This piece turns a ball screw's push into the push of a link, in the shoulder and elbow drives of a robot arm. We need 80 a year.

Datum: the ball screw's axis, with the link's pin square to it. The screw is 8 mm in diameter. Its nut has an M12x1 threaded nose 6.5 mm long. Below, the carriage of a linear guide has its top face 8.5 mm from the axis, 27 mm wide and 45.4 long, with four M3 threads 3.5 mm deep on a 20 mm square centred under the pin. Above, a link 5 mm thick swings with its near face 14.25 mm from the axis. It runs on a shoulder screw of 8 mm, with a shoulder 8 mm long and an M6 thread 7 mm long, which must not touch the ball screw.

Peak push is 1,270 N along the screw, either way. The link leans from the screw's axis by up to 12 degrees in the shoulder, and up to 32 in the elbow. The guide can take a couple of 36 N m; its balls run 15 mm below the axis. Greased, indoors.

Push and reaction don't lie on one line: the link's middle is 16.75 mm above the screw, so 1,270 N makes a couple of 21 N m. A leaning link also pushes sideways, 32 mm above the guide's balls. In the shoulder that is 270 N and adds 9 N m, which the guide takes. In the elbow it is 800 N and adds 26 N m: both couples load the same corner of the carriage, and their 47 N m are 30% more than the guide's 36. No shape of the slider changes that, so I ask the elbow's designer to hold the push to 850 N in the driver, with two thirds of the motor's full current. The couples are then 14 and 17 N m, together 31, and the slider goes into the elbow only with that limit. It costs the elbow a third of its peak at standstill, and a third in motion too, where the stepper pulls 0.7 of its peak: 595 N instead of 890. The slider has to pass all this on without giving. I make it a solid block, 28 x 28 mm and 22.5 high, milled from 7075 because three loaded threads and seats share it.

The shoulder screw stands 2.5 mm deep in a reamed 8 mm seat, so its M6 thread takes no shear. That thread runs through to the 9 mm bore, and the screw's tip ends 0.5 mm from the ball screw.

The nut's nose screws into one end, where the thread is cut 8.5 mm deep to leave room for the tap's lead. Four M3x20 screws go down to the carriage. Their heads are sunk 5.5 mm, since the link sweeps over them, and 3 mm of thread reaches the carriage. The top face ends at 14 mm, a quarter millimetre under the link.

The part in CadQuery (millimetres):

```python
"""Large slider. z is the ball screw's axis; y is the link's pin, and points up to the link."""

import cadquery as cq

CLEAR = 3.4  # ISO 273
LEAD_IN = 0.3
LINK_PILOT = 2.5
PIN_SEAT, PIN_THREAD = 8, 6

room = 43
screw = 8
nose, pitch, nose_length = 12, 1, 6.5
seat = 14
w, top, length = 28, 14, 28
carriage = 13  # MGN12H guide
holes = [(x, z) for x in (-10, 10) for z in (-10, 10)]
sink = (6, 5.5)

foot = carriage - room / 2

body = cq.Workplane("XY", origin=(0, foot, seat - length)).box(
    w, top - foot, length, centered=(True, False, False)
)

# The fine thread for a drive nut's nose, with room for the tap's lead.
body = (
    body.copyWorkplane(cq.Workplane("XY", origin=(0, 0, seat)))
    .pushPoints([(0, 0)])
    .hole(screw + 1)
    .pushPoints([(0, 0)])
    .hole(nose, nose_length + 2 * pitch)
    .pushPoints([(0, 0)])
    .hole(nose - pitch, nose_length + 4 * pitch)
)

# A shoulder screw stands in a reamed seat, so that its thread takes no shear or bending.
result = (
    body.copyWorkplane(cq.Workplane("ZX", origin=(0, top, 0)))
    .pushPoints([(z, x) for x, z in holes])
    .cboreHole(CLEAR, *sink)
    .pushPoints([(0, 0)])
    .cskHole(PIN_SEAT, PIN_SEAT + 2 * LEAD_IN, 90, LINK_PILOT)
    .pushPoints([(0, 0)])
    .hole(PIN_THREAD, top)
)
```
